A 50 g battery is strapped to the flat deck of a quadcopter and must not slide in hard manoeuvres, when it presses with up to 5 N. Design what goes between them; 200 a year.

Datum at the craft's centre, x across, y toward the tail. The deck is 22.6 mm wide, with small ears at y = 12.2 to 17.8 reaching x = ±13 that stop the 10 mm strap. Stay behind y = −19, where other pieces come through.

At the tail, leave free the flush screw heads, 3.8 mm across, at (±8.5, 32.4), and a V-shaped insert whose tip is at (0, 27.5). The deck has a long slot on each side, x = 4.4 to 7.8 for y = −8.2 to 8.2, and a larger opening on each side for y = 18 to 29. Mass matters.

Friction is the whole job, so I use EPDM rubber, which grips the pack and gives a little under it. Self-adhesive 2 mm sheet sticks straight to the deck, and a flat profile can be cut without a mould.

The pad runs from y = −15.8 to 30 and is 21.8 mm wide, 0.4 mm inside the deck's edges so that the strap does not peel it. It follows the strap ears. At the back it stops short of the screw heads, which can then be undone with the pad in place, and a V clears the insert.

Two rear windows lie over the deck's own openings, where the rubber would have nothing to stick to. A large middle window spans the two long slots and the strip between them, and saves about half a gram. The windows are cut before the outline, while the sheet still holds the piece.

The model, in build123d:

```python
"""Battery pad."""

from build123d import *

PAD_T = 2
NOTCH_Y = 27.5
STRAP_EAR_Y, STRAP_EAR = 15, 1.7
REAR_WINDOW = [(1.2, 22.3, 0.7), (6.7, 28.9, 0.9), (8.9, 27.1, 0.9), (8.9, 18.2, 0.9), (4.7, 18.2, 0.9)]
PAD_REAR_WINDOW = [*REAR_WINDOW[:3], (8.1, 18.2, 0.9), REAR_WINDOW[4]]
PAD_WIDE_HALF, PAD_FRONT, PAD_BACK = 10.9, -15.8, 30
PAD_WINDOW = [(1.6, -8.1, 1), (2.4, -7.2, 0.5), (4, -7.2, 0.5), (4.6, -8.5, 1), (8.1, -8.5, 1.3), (8.1, 8.4, 1.3),
              (4.6, 8.4, 1.2), (4, 7, 0.5), (2.2, 7, 0.5), (2, 9.4, 1.3)]


def profile(corners):
    """A closed outline through corners (x, y, radius)."""
    with BuildSketch() as sketch:
        Polygon(*[c[:2] for c in corners], align=None)
        for x, y, radius in corners:
            if radius:
                fillet(sketch.vertices().sort_by_distance((x, y, 0))[0], radius)
    return sketch.sketch


def flipped(corners, sx=1, sy=1):
    return [(sx * x, sy * y, r) for x, y, r in corners]


def both_sides(half):
    return half + [(-x, y, r) for x, y, r in reversed(half) if x]


def strap_ear(x):
    return [(x, STRAP_EAR_Y - 2.8, 1.5), (x + STRAP_EAR, STRAP_EAR_Y - 1.4, 1.2), (x + STRAP_EAR, STRAP_EAR_Y + 1.4, 1.2), (x, STRAP_EAR_Y + 2.8, 1.5)]


def pad_outline():
    return profile(both_sides([(PAD_WIDE_HALF, PAD_FRONT, 3), *strap_ear(PAD_WIDE_HALF), (PAD_WIDE_HALF, PAD_BACK, 2), (3.2, PAD_BACK, 2), (0, NOTCH_Y, 1)]))


def pad_windows():
    return [profile(both_sides(PAD_WINDOW)), profile(PAD_REAR_WINDOW), profile(flipped(PAD_REAR_WINDOW, -1))]


with BuildPart() as pad:
    extrude(pad_outline(), PAD_T)
    for window in pad_windows():
        extrude(window, PAD_T, mode=Mode.SUBTRACT)

result = pad.part
```
